A small brushed motor in a battery toy drives its gear train through this pinion. Distances run along the shaft from the motor's front face.

- Shaft: steel, 2 mm, knurled, ends at 9.5 mm. The motor's bearing boss reaches 1.6 mm.
- Mating wheel: nylon, 30 teeth, module 0.5, 20° pressure angle, profile shift −0.3, between 5.9 and 7.9 mm, on a centre distance of 10 mm.
- Ratio: 3 to 1.
- Speed and torque: 8,000 rpm at 1 mN m in both directions, a little over 3 mN m at stall.
- Must not turn or creep on the shaft.
- Greased, inside a closed case.
- 300,000 a year.

The ratio fixes 10 teeth. So few teeth would be weak at the root, so I shift the profile by +0.3. That cancels the wheel's −0.3 and keeps the centres at 10 mm.

Acetal runs well against nylon and moulds cleanly at this size. Even at stall the tooth force is only about 3 / 2.5 = 1.2 N, so metal is not needed.

The bore is 1.94 mm, a press fit of 0.06 mm on the knurled shaft. About 1 mm of plastic remains between bore and tooth root to hold that grip. A lead-in on the motor side starts the shaft straight.

The pinion is 4 mm long, from 5.5 to 9.5 mm. It covers the wheel's 2 mm face with 0.4 mm to spare at the near side, and it ends flush with the shaft, so a flat anvil sets its depth.

CAD program (build123d, mm):

```python
"""Motor pinion. It is pressed on until the anvil meets the shaft's end.
z = 0 lies 0.5 mm in front of the motor's front face, so 5 to 9 here is 5.5 to 9.5 from that face."""

from math import acos, copysign, cos, pi, radians, sin, tan, tau
from build123d import *

GRIP = 0.06
MODULE = 0.5
PINION_TEETH = 10
SHIFT = 0.3
PINION_BACKLASH = 0.02
AXLE_D = 2
MOTOR_PINION = (5, 9)


def prism(face, z0, z1, draft=0, edge=0):
    """The face at z0, drawn to z1 and narrowing that way; the far edge may be rounded."""
    face = face.moved(Pos(0, 0, z0))
    with BuildPart() as part:
        extrude(face if face.normal_at().Z * (z1 - z0) > 0 else -face, amount=abs(z1 - z0), taper=draft)
        if edge:
            fillet(part.edges().group_by(Axis.Z)[-1 if z1 > z0 else 0], edge)
    return part.part


def bore(at, d, mouth, end, lead=0.3, draft=0):
    """A hole along z, d across at its end, with a lead-in at its mouth."""
    wide = d / 2 + abs(end - mouth) * tan(radians(draft))
    return turned([(0, mouth), (wide + lead, mouth), (wide, mouth + copysign(lead, end - mouth)), (d / 2, end), (0, end)]).moved(Pos(*at))


def turned(profile):
    """A profile (radius, z), revolved about z."""
    with BuildPart() as part:
        with BuildSketch(Plane.XZ):
            Polygon(*profile, align=None)
        revolve(axis=Axis.Z)
    return part.part


def cut(*tools):
    for tool in tools:
        add(tool, mode=Mode.SUBTRACT)


def polar(radius, angle):
    return (radius * cos(angle), radius * sin(angle))


ORIGIN = (0, 0)


def gear_face(teeth, shift, backlash, first):
    """Involute teeth of 20 degrees; the first stands so many pitches from x."""
    pitch_r, involute = MODULE * teeth / 2, lambda a: tan(a) - a
    base_r, root_r, tip_r = pitch_r * cos(radians(20)), pitch_r + MODULE * (shift - 1.25), pitch_r + MODULE * (shift + 1)
    thick = MODULE * (pi / 2 + 2 * shift * tan(radians(20))) - backlash
    half = lambda r: thick / 2 / pitch_r + involute(radians(20)) - involute(acos(base_r / max(r, base_r)))
    with BuildSketch() as sketch:
        with BuildLine():
            for k in range(teeth):
                middle = tau * (k + first) / teeth
                flank = lambda r, side, middle=middle: polar(r, middle + side * half(r))
                for side in (-1, 1):
                    Line(flank(root_r, side), flank(base_r, side))
                    ThreePointArc(flank(base_r, side), flank((base_r + tip_r) / 2, side), flank(tip_r, side))
                Line(flank(tip_r, -1), flank(tip_r, 1))
                Line(flank(root_r, 1), flank(root_r, -1, middle + tau / teeth))
        make_face()
    return sketch.face()


def pinion(span):
    return prism(gear_face(PINION_TEETH, SHIFT, PINION_BACKLASH, 0), *span)


with BuildPart() as part:
    add(pinion(MOTOR_PINION))
    cut(bore(ORIGIN, AXLE_D - GRIP, *MOTOR_PINION))

result = part.part
```
